Behind a robot's shoulder, grease points and a cable bracket up to 22 high need a cover against paper dust and knocks, 450 a year. With the waist axis as x = y = 0 and the deck as z = 0, the deck has radius 145 and M4 threads at (−61, ±114) and (−130, 0); a sheet ramp 170 wide rests on the cover from x = −40 forward at z = 38, held by M4 at (−33, ±78), two ribs at 87 to 104 either side rise through the front, and the shoulder's cheeks have a rounded rear edge of radius 87 about x = 72, z = 83, and feet on the deck from x = 10 forward, out to 120 either side. The upper arm, 136 wide there, lies back over the cover down to z = 56, and swings up to 5° lower about x = 130, z = 180 if its stop is overrun.

The arm decides the top. A trough 174 wide starts level with the ramp at z = 38 and falls 6° to the rear, so an overrunning arm still passes. Beside the trough the cover rises to 53 mm, clear of the arm's width.

With a dome, a sloping trough and cut-outs round the cheeks, this isn't a shape for bent sheet, and 450 a year are few for an injection mould. It is sand cast in A356 with a 4 mm wall. The outside radius of 143 stays 2 mm inside the deck's edge.

The front is open over the ribs, and two wings run on beside them under the cheeks, with 2 to 3 mm of air to the cheek edges. Three bosses carry the screws down to the deck, their heads sunk below the surface. Round bosses would leave only 1.5 to 3.5 mm of core sand between them and the outer wall, too thin to last through the pour, so each boss runs out into the wall at its full width of 12 to 14 mm. Two more bosses under the trough take the ramp's screws. The side has a plugged 10 mm outlet.

The model, in CadQuery:

```python
"""Deck cover. z counts from the underside of the robot's foot, so the deck lies at z = 270."""

import math
import cadquery as cq

DRAFT = 1
CLEAR = {3: 3.4, 4: 4.5, 5: 5.5, 6: 6.6, 8: 9, 12: 14}

DECK_TOP = 270
SHOULDER_CHEEK = (72, 353, 87)  # at the cheeks' outer sides
LID_WALL = 4
RIB_HALF = 104
DOME_R, DOME_FRONT, DOME_WINGS, DOME_SEAT, DOME_TOP = 143, -22, (6, RIB_HALF + 4), 293, 323  # the wings run on under the cheeks: to x, from y
DOME_SCREWS = [(-61, -114), (-61, 114), (-130, 0)]
DOME_PLUG_ANGLE, DOME_PLUG_LEVEL, DOME_PLUG_BORE = 251, 282, 10
RAMP_HALF = 85
RAMP_TOP = 308
RAMP_ENDS = (-40, 136)
TROUGH_FALL = 6  # the deck cover dips behind the ramp, under the laid-back upper arm
RAMP_LAP_SCREWS = [(-33, -78), (-33, 78)]
SLOPE = math.tan(math.radians(DRAFT))


def oblong(x0, x1, half_width, r, z0, z1, draft=0):
    """A block with rounded corners, centred on y = 0, with draft from z0 to z1."""
    outline = cq.Sketch().rect(x1 - x0, 2 * half_width).vertices().fillet(r)
    return (
        cq.Workplane("XY")
        .placeSketch(outline)
        .extrude(z1 - z0, taper=draft)
        .translate(((x0 + x1) / 2, 0, z0))
    )


def facing_down(level):
    return cq.Workplane(cq.Plane(origin=(0, 0, level), xDir=(1, 0, 0), normal=(0, 0, -1)))


def dome(wall):
    low = DECK_TOP - 2 - bool(wall)
    section = (
        cq.Sketch()
        .polygon([
            (0, low),
            (DOME_R - wall, low),
            (DOME_R - wall - 1, 296 - wall / 2),
            (108 - wall / 2, DOME_TOP - wall),
            (0, DOME_TOP - wall),
            (0, low),
        ])
        .vertices()
        .filter(lambda v: v.Center().x > 50 and v.Center().y > 290)
        .fillet(16 - wall)
    )
    shape = cq.Workplane("XZ").placeSketch(section).revolve(360, (0, 0, 0), (0, 1, 0))

    front = cq.Plane(origin=(DOME_WINGS[0] - wall, 0, DECK_TOP), xDir=(0, 1, 0), normal=(1, 0, 2 * SLOPE))
    shape = shape.cut(cq.Workplane(front).rect(400, 400).extrude(200))
    shape = shape.cut(
        oblong(DOME_FRONT - wall, 50 + wall, DOME_WINGS[1] + wall, 2 + wall, DECK_TOP - 4, DOME_TOP + 1, -2)
    )

    x, z, r = SHOULDER_CHEEK
    shape = shape.cut(
        cq.Workplane("XZ", origin=(x, 0, z)).circle(r + 3 + wall).extrude(DOME_R + 1, both=True)
    )

    for fall in (0, TROUGH_FALL):
        trough = (
            oblong(-150, 50, RAMP_HALF + 2 + wall, 12, 0, 40, -20)
            .faces("<Z").edges().fillet(2 + wall)
            .rotate((0, 0, 0), (0, 1, 0), -fall)
            .translate((RAMP_ENDS[0] - 2, 0, RAMP_TOP - wall))
        )
        shape = shape.cut(trough)
    return shape


room = dome(LID_WALL).union(
    oblong(-38, 0, RIB_HALF + 3, 4, DECK_TOP - 3, RAMP_TOP - LID_WALL, 2)
)
for point in RAMP_LAP_SCREWS:
    room = room.cut(facing_down(RAMP_TOP).pushPoints([point]).circle(8).extrude(9, taper=3))
for x, y in DOME_SCREWS:
    # these bosses run out into the wall, since the sand between would be too thin
    boss = (
        facing_down(DOME_TOP)
        .pushPoints([(1.05 * x, 1.05 * y)])
        .slot2D(0.1 * math.hypot(x, y) + 15, 15, math.degrees(math.atan2(y, x)))
        .extrude(DOME_TOP - DECK_TOP + 4, taper=1.5)
    )
    room = room.cut(boss)

angle = math.radians(DOME_PLUG_ANGLE)
DOME_PLUG = cq.Plane(
    origin=((DOME_R - 0.3) * math.cos(angle), (DOME_R - 0.3) * math.sin(angle), DOME_PLUG_LEVEL),
    xDir=(0, 0, 1),
    normal=(math.cos(angle), math.sin(angle), 0),
)

# seat
piece = dome(0).cut(room).cut(facing_down(DECK_TOP).rect(400, 400).extrude(5))

# screws and screw heads
piece = (
    piece.copyWorkplane(cq.Workplane("XY", origin=(0, 0, DOME_SEAT + 20)))
    .pushPoints(DOME_SCREWS)
    .cboreHole(CLEAR[4], 10, 20)
)

# ramp screws
piece = (
    piece.copyWorkplane(cq.Workplane("XY", origin=(0, 0, RAMP_TOP)))
    .pushPoints(RAMP_LAP_SCREWS)
    .hole(4, 11)
)

# spare outlet
piece = (
    piece.copyWorkplane(cq.Workplane(DOME_PLUG))
    .pushPoints([(0, 0)])
    .hole(DOME_PLUG_BORE, 7)
)

result = piece
```
